We need the housing of a pneumatic three-jaw gripper, 400 a year. Datum: rear face on the axis; angles seen from the front.

- Three steel jaws slide radially on a floor at 42 mm, at 30, 150 and 270°. T-foot 35.94 x 15.94 mm, neck 18.8 mm.
- A three-armed wedge, 58 mm across with 17 mm arms, moves between 38.5 and 68 mm.
- Its 19.94 mm stem carries a 91.7 mm piston that stops at 25.5 mm. X-ring cords: piston 3.53, stem 2.62 mm.
- On a 112 mm circle: M8 robot bolts at 90, 210 and 330°, 6 mm flange dowels at 180 and 300°, nine M5 flange screws between.
- Cover at 68.5 mm: three M4 on a 35 mm circle.
- Two G1/8 ports; 8 mm switches at radius 56 under the jaws.

Worst load: 7 bar, with 1,550 N inward on each jaw, 189 mm ahead of the datum. Coolant mist.

The jaws slide directly in this part and try to lever its lips open, so it is 7075-T6, hard anodised. At 400 a year it is turned from bar and then milled.

The cylinder is 92 mm, polished after anodising, with a lead-in from 93.4 mm for the X-ring. A 12.5 mm wall separates it from the wedge. The stem's groove sits near the cylinder side, so one long land guides the stem.

The T-slots are 36 x 16 mm with a 19 mm neck. Their lips are 10.5 mm thick, with 0.8 mm radii underneath. Pockets 18.4 mm wide, with their floor at 38 mm, take the wedge's arms and leave 0.5 mm below it.

Three scallops, down to 42 mm, give the M8 heads a seat. The air passages stay outside the cylinder; along the 92 mm bore the thinnest wall, behind the rear port, is 4.7 mm. At 7 bar that sees 0.7 × 46 / 4.7 = 7 MPa.

CAD program (CadQuery, mm):

```python
"""Body."""

import math
import cadquery as cq

BODY_D = 125
HEIGHT = 80.5  # from the mounting face
FLANGE_T = 9
COVER_T = 3
BODY_H = HEIGHT - FLANGE_T - COVER_T
EDGE = 0.5  # chamfer of turned rims and of mouths
SEAM_EDGE = 0.3
PISTON_STROKE = 14.5
JAW_ANGLES = (270, 150, 30)  # jaws 1, 2 and 3
SCALLOP_ANGLES = tuple((angle + 60) % 360 for angle in JAW_ANGLES)
THREADS = {3: (0.5, 2.5), 4: (0.7, 3.3), 5: (0.8, 4.2), 8: (1.25, 6.8)}
DRILL_POINT = 140
BOLT_R = 56
BOLT_HOLE_D = 9  # ISO 273 medium, for M8
DOWEL_D = 6
PRESS_UNDER = 0.02
DOWEL_ANGLES = (180, 300)
REAM_STOCK = 0.2
DOWEL_SEAT = 7  # depth in the body; the rear 6 of the flange's bores take the adapter's dowels
FLANGE_SCREW_ANGLES = (3, 42, 60, 123, 162, 198, 243, 282, 318)
FLANGE_SCREW_M = 5
FLANGE_SCREW_THREAD, FLANGE_SCREW_DRILL = 23.5, 25.5
SLOT_Z = 42
FOOT_W, FOOT_H = 36, 16
NECK_W = 19
SLOT_EDGE = 0.4
LIP_EDGE = 1  # clears the root of the jaw's neck
LIP_ROOT_R = 0.8  # under the lips, which take the fingers' moment
SCALLOP_R, SCALLOP_NEAR, SCALLOP_Z = 50, 45.5, 42
SCALLOP_RIM_R, SCALLOP_ROOT_R = 4, 0.76
EJECTOR_R, EJECTOR_D = 31, 12.5
EJECTOR_DEPTH = 20
EJECTOR_LOCK_M, EJECTOR_LOCK_Z = 5, 59.5  # tapped from the scallop into the ejector bore
EJECTOR_LOCK_SPOT_D, EJECTOR_LOCK_SPOT_H, EJECTOR_LOCK_MOUTH = 9, 0.6, 6.6
END_COVER_M, END_COVER_Y, END_COVER_Z, END_COVER_SPOT_D = 4, 26, 48, 5.5  # beside each jaw, for the optional dirt cover
END_COVER_X, END_COVER_THREAD, END_COVER_DRILL = 55, 8, 10
HUB_BORE_D = 24
POCKET_Z, POCKET_W, POCKET_END, POCKET_CORNER_R = 38, 18.4, 31.5, 6  # room for the wedge's arms
BORE_D = 92
MOUTH_D, MOUTH_LEAD = 93.4, 2  # lead-in for the X-ring; no port breaks through it or the cylinder's wall
RECESS_H = 1.5
STEM_D = 20
STEM_GROOVE_D, STEM_GROOVE_W, STEM_GROOVE_Z = 24.5, 3.15, 27.2  # next to the roof, which leaves one long land toward the wedge
PORT_D = 9.73
PORT_CORE_D = 8.8
PORT_SPOT_D, PORT_SPOT_H = 15, 0.8
PORT_THREAD, PORT_DEPTH = 8.5, 11
CLOSE_PORT_ANGLE, CLOSE_PORT_Z = 105, 31.5
OPEN_PORT_ANGLE, OPEN_PORT_Z = 75, 8
PASSAGE_D, RISER_D, PURGE_RISER_D = 3, 4.2, 3.3
PASSAGE_R = 52.5  # the axial passages meet the side ports behind the end of a stud or plug
CLOSE_RISER_R = 42
PLUG_M = 5
PLUG_THREAD = 6.3
PURGE_ANGLE, PURGE_Z = 165, 33
PURGE_SPOT_D, PURGE_SPOT_H = 7, 1
PURGE_RISER_R, PURGE_DEPTH = 25, 38.5
SENSOR_R = 56
CABLE_GROOVE_W, CABLE_GROOVE_H = 9, 25
SLEEVE_SEAT_D, SLEEVE_SEAT_Z, SENSOR_PASS_D = 10, 27, 8.5
SLEEVE_REAMED = 7  # depth of the seat's fitting part
CLAMP_Z = 31.5
CLAMP_SLOT_W, CLAMP_SLOT_R, CLAMP_WALL = 9.5, 55, 16  # the wall's distance from the jaw's middle plane
CLAMP_M = 5
CLAMP_THREAD = 8.5
COVER_SCREW_R = 17.5
COVER_SCREW_M = 4
PISTON_H = 12.5
PISTON_Z = PISTON_STROKE - RECESS_H
ROOF_Z = PISTON_Z + PISTON_H


def tan(degrees):
    return math.tan(math.radians(degrees))


def polar(r, angle, z=0):
    return r * math.cos(math.radians(angle)), r * math.sin(math.radians(angle)), z


def about_axis(angle):
    return cq.Location((0, 0, 0), (0, 0, 1), angle)


def radial(angle, r, z):
    """A place at radius r whose z points away from the axis."""
    return about_axis(angle) * cq.Location((r, 0, z), (0, 1, 0), 90)


def tangential(angle, r, side, z):
    """A place beside a jaw's middle plane, clockwise of it, whose z points away from that plane."""
    return about_axis(angle) * cq.Location((r, -side, z), (1, 0, 0), 90)


def from_rear(r, angle, z=0):
    """A place whose z points to the rear."""
    return cq.Location(polar(r, angle, z), (1, 0, 0), 180)


def turned(outline):
    """The solid that an outline of (radius, z) sweeps about z."""
    return cq.Workplane("XZ").polyline(outline).close().revolve()


def stepped_hole(*steps, mouth=0, point=180):
    """A hole down from z = 0 in steps of (diameter, depth), countersunk to the diameter mouth, and ending in the drill's point."""
    r = steps[0][0] / 2
    outline, top = ([(0, 0), (mouth / 2, 0)], r - mouth / 2) if mouth else ([(0, 0)], 0)
    for d, depth in steps:
        outline += [(d / 2, top), (d / 2, -depth)]
        top = -depth
    return turned(outline + [(0, top - steps[-1][0] / 2 * tan(90 - point / 2))])


def tapped_hole(m, thread, drill, mouth=None):
    return stepped_hole((m, thread), (THREADS[m][1], drill), mouth=m + 2 * SEAM_EDGE if mouth is None else mouth, point=DRILL_POINT)


def at(tool, *places):
    """Copies of a tool at the given places."""
    return tool.newObject([tool.val().moved(place) for place in places])


def scallop_cutter():
    """What one scallop takes away, about its own axis, with its rounded root and rim."""
    rim = SCALLOP_R + SCALLOP_RIM_R
    return (
        cq.Workplane("XZ")
        .moveTo(0, SCALLOP_Z)
        .lineTo(SCALLOP_R - SCALLOP_ROOT_R, SCALLOP_Z)
        .tangentArcPoint((SCALLOP_R, SCALLOP_Z + SCALLOP_ROOT_R), relative=False)
        .lineTo(SCALLOP_R, BODY_H - SCALLOP_RIM_R)
        .tangentArcPoint((rim, BODY_H), relative=False)
        .lineTo(rim + 1, BODY_H)
        .lineTo(rim + 1, BODY_H + 1)
        .lineTo(0, BODY_H + 1)
        .close()
        .revolve()
    )


def slot_cutter():
    """One T-slot, from the axis outward along x."""
    half = [(NECK_W / 2 + LIP_EDGE, SLOT_Z + FOOT_H), (NECK_W / 2, SLOT_Z + FOOT_H + LIP_EDGE),
            (NECK_W / 2, BODY_H - SLOT_EDGE), (NECK_W / 2 + SLOT_EDGE, BODY_H)]
    neck = cq.Workplane("YZ").polyline(half + [(-y, z) for y, z in reversed(half)]).close().extrude(BODY_D)
    foot = (
        cq.Workplane("XY", origin=(0, 0, SLOT_Z))
        .box(BODY_D, FOOT_W, FOOT_H, centered=(False, True, False))
        .edges("|X and >Z")
        .fillet(LIP_ROOT_R)
    )
    pocket = (
        cq.Workplane("XY", origin=(0, 0, POCKET_Z))
        .box(POCKET_END, POCKET_W, SLOT_Z - POCKET_Z, centered=(False, True, False))
        .edges("|Z and >X")
        .fillet(POCKET_CORNER_R)
    )
    return foot.union(neck).union(pocket)


def body_bore():
    """The cylinder from its mouth to the stem's bore, as (radius, z)."""
    return [(MOUTH_D / 2, 0), (BORE_D / 2, MOUTH_LEAD), (BORE_D / 2, ROOF_Z), (STEM_D / 2 + SEAM_EDGE, ROOF_Z), (STEM_D / 2, ROOF_Z + SEAM_EDGE)]


r = BODY_D / 2
stations = [about_axis(angle) for angle in JAW_ANGLES]

# Turned blank: cylinder, stem bore with its seal groove, hub bore
body = turned([(r - SEAM_EDGE, 0), (r, SEAM_EDGE), (r, BODY_H - EDGE), (r - EDGE, BODY_H), (HUB_BORE_D / 2, BODY_H), (HUB_BORE_D / 2, POCKET_Z),
               (STEM_D / 2 + EDGE, POCKET_Z), (STEM_D / 2, POCKET_Z - EDGE), *reversed(body_bore())])
body = body.cut(cq.Workplane("XY", origin=(0, 0, STEM_GROOVE_Z)).circle(STEM_GROOVE_D / 2).extrude(STEM_GROOVE_W))

# Jaw face
body = body.cut(at(scallop_cutter(), *[cq.Location(polar(SCALLOP_NEAR + SCALLOP_R, angle)) for angle in SCALLOP_ANGLES]))
body = body.cut(at(slot_cutter(), *stations))
lock_seat = SCALLOP_NEAR - EJECTOR_LOCK_SPOT_H
for angle in SCALLOP_ANGLES:
    body = (
        body
        .cut(at(stepped_hole((EJECTOR_D, EJECTOR_DEPTH), mouth=EJECTOR_D + 2 * SEAM_EDGE), cq.Location(polar(EJECTOR_R, angle, BODY_H))))
        .cut(at(stepped_hole((COVER_SCREW_M, BODY_H - SLOT_Z - FOOT_H), mouth=COVER_SCREW_M + 2 * SEAM_EDGE), cq.Location(polar(COVER_SCREW_R, angle, BODY_H))))
        .cut(at(stepped_hole((BOLT_HOLE_D, SCALLOP_Z), mouth=BOLT_HOLE_D + 2 * SEAM_EDGE), cq.Location(polar(BOLT_R, angle, SCALLOP_Z))))
        .cut(at(stepped_hole((EJECTOR_LOCK_SPOT_D, 2 * EJECTOR_LOCK_SPOT_H)), radial(angle, SCALLOP_NEAR + EJECTOR_LOCK_SPOT_H, EJECTOR_LOCK_Z)))
        .cut(at(stepped_hole((EJECTOR_LOCK_M, lock_seat - EJECTOR_R), mouth=EJECTOR_LOCK_MOUTH), radial(angle, lock_seat, EJECTOR_LOCK_Z)))
    )
end_cover_holes = [station * cq.Location((END_COVER_X, y, END_COVER_Z), (0, 1, 0), 90) for station in stations for y in (-END_COVER_Y, END_COVER_Y)]
body = body.cut(at(stepped_hole((END_COVER_SPOT_D, r - END_COVER_X)), *[place * cq.Location((0, 0, r - END_COVER_X)) for place in end_cover_holes]))
body = body.cut(at(tapped_hole(END_COVER_M, END_COVER_THREAD, END_COVER_DRILL, mouth=0), *end_cover_holes))

# Switch seats: cable groove, sleeve seat, clamp slot and its tapped hole
cable_groove = cq.Workplane("XY").center(SENSOR_R + CABLE_GROOVE_W, 0).slot2D(3 * CABLE_GROOVE_W, CABLE_GROOVE_W).extrude(CABLE_GROOVE_H)
sleeve_seat = stepped_hole((SLEEVE_SEAT_D, SLEEVE_REAMED), (SLEEVE_SEAT_D - REAM_STOCK, SLOT_Z - SLEEVE_SEAT_Z), (SENSOR_PASS_D, SLOT_Z - CABLE_GROOVE_H), mouth=SLEEVE_SEAT_D + 2 * SEAM_EDGE)
clamp_slot = cq.Workplane("XY").slot2D(3 * CLAMP_SLOT_W, CLAMP_SLOT_W).extrude(r)
clamp_hole = stepped_hole((CLAMP_M, CLAMP_THREAD), (THREADS[CLAMP_M][1], CLAMP_WALL))
body = body.cut(at(cable_groove, *stations))
for angle in JAW_ANGLES:
    body = (
        body
        .cut(at(sleeve_seat, cq.Location(polar(SENSOR_R, angle, SLOT_Z))))
        .cut(at(clamp_slot, tangential(angle, CLAMP_SLOT_R + CLAMP_SLOT_W, CLAMP_WALL, CLAMP_Z)))
        .cut(at(clamp_hole, tangential(angle, SENSOR_R, CLAMP_WALL, CLAMP_Z)))
    )

# Rear face: flange screws, dowels
body = body.cut(at(tapped_hole(FLANGE_SCREW_M, FLANGE_SCREW_THREAD, FLANGE_SCREW_DRILL), *[from_rear(BOLT_R, angle) for angle in FLANGE_SCREW_ANGLES]))
dowel_hole = stepped_hole((DOWEL_D - PRESS_UNDER, DOWEL_SEAT), (DOWEL_D - REAM_STOCK, DOWEL_SEAT + 1), mouth=DOWEL_D + 2 * SEAM_EDGE, point=DRILL_POINT)
body = body.cut(at(dowel_hole, *[from_rear(BOLT_R, angle) for angle in DOWEL_ANGLES]))

# Air: each side port with the passage from its hoseless port
seat = r - PORT_SPOT_H
for angle, z in ((CLOSE_PORT_ANGLE, CLOSE_PORT_Z), (OPEN_PORT_ANGLE, OPEN_PORT_Z)):
    body = (
        body
        .cut(at(stepped_hole((PORT_SPOT_D, 2 * PORT_SPOT_H)), radial(angle, r + PORT_SPOT_H, z)))
        .cut(at(stepped_hole((PORT_D, PORT_THREAD), (PORT_CORE_D, PORT_DEPTH), mouth=PORT_D + 2 * EDGE), radial(angle, seat, z)))
        .cut(at(stepped_hole((PASSAGE_D, z)), from_rear(PASSAGE_R, angle)))
    )
# Closing air enters through the roof, opening air through the flange, purge air under the wedge
body = (
    body
    .cut(at(stepped_hole((PASSAGE_D, seat - CLOSE_RISER_R)), radial(CLOSE_PORT_ANGLE, seat, CLOSE_PORT_Z)))
    .cut(at(stepped_hole((RISER_D, CLOSE_PORT_Z + RISER_D / 2 - ROOF_Z), point=DRILL_POINT), from_rear(CLOSE_RISER_R, CLOSE_PORT_ANGLE, ROOF_Z)))
    .cut(at(stepped_hole((PURGE_SPOT_D, 2 * PURGE_SPOT_H)), radial(PURGE_ANGLE, r + PURGE_SPOT_H, PURGE_Z)))
    .cut(at(tapped_hole(PLUG_M, PLUG_THREAD, PURGE_DEPTH, mouth=0), radial(PURGE_ANGLE, r - PURGE_SPOT_H, PURGE_Z)))
    .cut(at(stepped_hole((PURGE_RISER_D, POCKET_Z - PURGE_Z)), cq.Location(polar(PURGE_RISER_R, PURGE_ANGLE, POCKET_Z))))
)

result = body
```
